- Guides the upper end of a sliding piston in an aluminium barrel, without metal touching metal.
- Datum: the shoulder of the piston's land, on the axis.
- Piston seat: 46 mm across, 22 mm long from the shoulder. A nut's flange closes the far end.
- Barrel: 50 mm bore, greased.
- Two keys, 8 mm wide, stand opposite each other in the piston. They reach 17.5 mm past the shoulder and stick out into grooves in the barrel. They are fitted from the side, after this part.
- Side load 1,140 N before friction in the foot, at up to 0.25 m/s over a 100 mm stroke.
- The leg may run 30 K warmer than the room.
- 1,200 a year.

Acetal slides well on greased aluminium and turns cleanly. The load is light: 1,140 N over 49.8 × 21.8 mm is about 1 MPa.

Heat decides the fit. Warmed by 30 K, the sleeve grows about 0.13 mm more across than the barrel. At 49.8 mm outside it starts with 0.2 mm of play and so stays free. The bore is 46.06 mm, an easy push on to the seat, and the wall is just under 1.9 mm.

Its length is 21.8 mm, so the nut's flange traps it with 0.2 mm to spare and no fastener is needed.

Two notches, 8.2 mm wide and 18 mm long, open toward the shoulder and leave room for the keys. The last 3.8 mm stays a closed ring and holds the sleeve together. Small chamfers at both ends lead it into the bore.

The part in CadQuery (millimetres):

```python
"""Wear sleeve."""

import cadquery as cq

LEG_W = 60
BORE = 50
PISTON_H = 38
LAND_H = 16
SLEEVE_SEAT = 46
SLEEVE_NOTCH = (8.2, 18)  # room for a key

SLEEVE_R, SLEEVE_L = BORE / 2 - 0.1, PISTON_H - LAND_H - 0.2  # warmed by 30 K, the acetal grows by 0.13 more across than the barrel
SLEEVE_OUTSIDE = [(SLEEVE_R - 0.4, 0), (SLEEVE_R, 0.4), (SLEEVE_R, SLEEVE_L - 0.4), (SLEEVE_R - 0.4, SLEEVE_L)]
SLEEVE_BORE = SLEEVE_SEAT + 0.06

result = (
    cq.Workplane("XZ")
    .polyline([*SLEEVE_OUTSIDE, (SLEEVE_BORE / 2, SLEEVE_L), (SLEEVE_BORE / 2, 0)])
    .close()
    .revolve(360, (0, 0, 0), (0, 1, 0))
    .cut(cq.Workplane("XY").box(LEG_W, *SLEEVE_NOTCH, centered=(True, True, False)))
)
```
